This upright bar keeps a prosthetic knee straight. It is fixed to the shank block and hooks over a steel ledge in the thigh block. Datum: knee axis at mid-width; x rearward, z up, mm.

- Ledge: ends at x −33.2, passes through x −34.45, z 0, rises 12° rearward; opening 21.2 wide, crossed by a pin 8 across at x −35.5, z 11. The ledge is part of a catch that hangs on this pin and swings forward to let the hook in. Needed: overlap 2.5, gap 0.5.
- Shank block: flat front at x −26.5, wall 4.5 thick, holes 9.3 across at z −55.5 and −88.5, and a downward-facing step at z −100.7, with room under it 20.6 wide, 4.15 high and 4.3 deep. Behind each hole lies a steel plate, 8 thick, through which an M6 × 20 screw comes from the rear.
- Guide in the knee's frame: 21.2 wide, above z −48; front stop at x −34.5, above z −41.5.
- Spring 11 across presses forward on the bar's back at z −37.
- Hand lock at z −72: a spindle head 20 × 11.2 passes through lengthwise, turns 90° behind the bar and must draw it forward up to 2.5.
- Proof loads: hook 3.3 kN; hand lock 3.3 kN; rear stop, near z −33, 1.9 kN.
- Salt water; 1,500 a year.

Under the hook the force acts 3.9 mm in front of the neck's centre. On a neck of 20 × 4.5 mm that gives 3,300/90 + 3,300 × 3.9/67.5 = 227 MPa. Annealed stainless would be past its yield, and the hook must not wear, so the bar needs a hardened stainless. Hardened 420 would pit in salt water, and a pit at the neck can start a crack. The bar is therefore cast 17-4PH, aged at 550 °C: this yields at about 950 MPa, four times the 227, and stands salt water far better if it is rinsed afterwards. At about 35 HRC it is softer than hardened 420, so the hook's wear must be tried. Hook, ramps, bosses and lug make a shape for investment casting; only the hook's face is ground.

Below the neck the bar is 8 mm thick, and it widens to 24 mm where it lies on the shank block. Two bosses, 9 mm across and 4.5 mm long, reach through the block's wall. M6 screws then clamp steel on steel and don't crush the plastic. A lug hooks under the step at the bottom.

The hook's underside follows the ledge's 12°. Its leading top face slopes, to push past the catch. The lock's slot is 12 × 22 mm with ramps 2.5 mm deep along its sides, on which the spindle's head draws the bar forward. A round pocket seats the spring.

The part in FreeCAD (millimetres):

```python
"""Locking bar, cast in 17-4PH and aged at 550 °C."""

import math
import FreeCAD as App
import Part
from FreeCAD import Vector

WALL, GRINDING_STOCK = 4.5, 0.2
BRIDGE_TOP = -26.5
ADJUSTER_Z = -37
CATCH_X = -33.2
RAKE, LATCH_GAP = 12, 0.5
BAR_FRONT, BAR_BACK, BAR_Y = -34.5, -26.5, 10
NECK_FRONT, NECK_BACK, HOOK_TIP, HOOK_TOP, HOOK_LAND, HOOK_LEAD = -32.8, -28.3, -35.7, 8, 2, 34
BAR_FOOT_Y, BAR_FOOT_TOP, BAR_FOOT_LOW = 12, -52, -94  # wider where it lies on the shank block
BAR_SCREWS_Z = (-55.5, -88.5)
BAR_BOSS_D = 9
LUG_L = 4
LUG_H = 4
BAR_SLOT_W, BAR_SLOT_H, BAR_SLOT_RAMP, SPRING_SEAT_D, SPRING_SEAT_L = 12, 22, 2.5, 11.8, 6.7
PYLON_TOP = -100.5
LUG_TOP = PYLON_TOP - 0.2  # the bar's lug hooks under the shank block's step
KNOB_Z = -72
X, Y, Z = Vector(1, 0, 0), Vector(0, 1, 0), Vector(0, 0, 1)


def tan(degrees):
    return math.tan(math.radians(degrees))


def joined(bends):
    """A face from its bends, each a start, a middle and an end, with straight lines between them."""
    edges = []
    for (start, middle, end), following in zip(bends, bends[1:] + bends[:1]):
        if (end - start).Length > 1e-6:
            edges.append(Part.Arc(start, middle, end).toShape())
        if (following[0] - end).Length > 1e-6:
            edges.append(Part.LineSegment(end, following[0]).toShape())
    return Part.Face(Part.Wire(edges))


def outline(corners, across, origin):
    """An upright face from its corners (u, v) or (u, v, radius), with u along across and v along Z."""
    points, bends = [origin + across * c[0] + Z * c[1] for c in corners], []
    for k, (p, corner) in enumerate(zip(points, corners)):
        r = corner[2] if len(corner) > 2 else 0
        if not r:
            bends.append((p, p, p))
            continue
        back, on = (points[k - 1] - p).normalize(), (points[(k + 1) % len(points)] - p).normalize()
        half = back.getAngle(on) / 2
        reach = r / math.tan(half)
        bends.append((p + back * reach, p + (back + on).normalize() * (r / math.sin(half) - r), p + on * reach))
    return joined(bends)


def rod(d, start, end):
    """A round pin or hole."""
    way = Vector(*end) - Vector(*start)
    return Part.makeCylinder(d / 2, way.Length, Vector(*start), way)


def slot(width, x):
    """The slot's rounded outline at x."""
    y, low, high = width / 2, KNOB_Z - BAR_SLOT_H / 2, KNOB_Z + BAR_SLOT_H / 2
    return outline([(-y, low, 3), (y, low, 3), (y, high, 3), (-y, high, 3)], Y, X * x)


def ledge_z(x):
    """The height of the catch's raked ledge."""
    return (x - (HOOK_TIP + CATCH_X) / 2) * tan(RAKE)


machined = True

gap = LATCH_GAP - (0 if machined else GRINDING_STOCK)
hook = [(NECK_BACK, HOOK_TOP, 1.5), (HOOK_TIP + (HOOK_TOP - HOOK_LAND) * tan(HOOK_LEAD), HOOK_TOP, 2), (HOOK_TIP, HOOK_LAND, 2), (HOOK_TIP, ledge_z(HOOK_TIP) + gap), (NECK_FRONT, ledge_z(NECK_FRONT) + gap, 0.5)]
lug = [(BAR_FRONT, LUG_TOP - LUG_H, 1), (BAR_BACK + LUG_L, LUG_TOP - LUG_H, 0.5), (BAR_BACK + LUG_L, LUG_TOP, 0.5), (BAR_BACK, LUG_TOP)]
half = [(BAR_Y, -120), (BAR_Y, BAR_FOOT_LOW - 4), (BAR_FOOT_Y, BAR_FOOT_LOW), (BAR_FOOT_Y, BAR_FOOT_TOP), (BAR_Y, BAR_FOOT_TOP + 4), (BAR_Y, 20)]

side = outline([*lug, (BAR_BACK, BRIDGE_TOP + 0.5, 0.5), (NECK_BACK, BRIDGE_TOP + 4, 5), *hook, (NECK_FRONT, -17, 3), (BAR_FRONT, -20, 3)], X, Y * -BAR_FOOT_Y)
front = outline(half + [(-y, z) for y, z in half[::-1]], Y, X * -50)
bar = side.extrude(Y * (2 * BAR_FOOT_Y)).common(front.extrude(X * 100)).removeSplitter()
bar = bar.fuse([rod(BAR_BOSS_D, (BAR_BACK, 0, z), (BAR_BACK + WALL, 0, z)) for z in BAR_SCREWS_Z]).removeSplitter()
bar = bar.cut(slot(BAR_SLOT_W, BAR_BACK).extrude(X * (BAR_FRONT - BAR_BACK)))
# The slot's sides are ramps, on which the hammer head draws the bar forward
ramps = [slot(BAR_SLOT_W + 2 * (BAR_SLOT_RAMP - depth), BAR_BACK - depth).OuterWire for depth in (0, BAR_SLOT_RAMP)]
bar = bar.cut(Part.makeLoft(ramps, True, True))
bar = bar.cut(rod(SPRING_SEAT_D, (BAR_BACK, 0, ADJUSTER_Z), (BAR_BACK - SPRING_SEAT_L, 0, ADJUSTER_Z)))
if machined:
    bar = bar.cut([rod(6, (BAR_FRONT, 0, z), (BAR_BACK + WALL, 0, z)) for z in BAR_SCREWS_Z])

result = bar.removeSplitter()
Part.show(result)
```
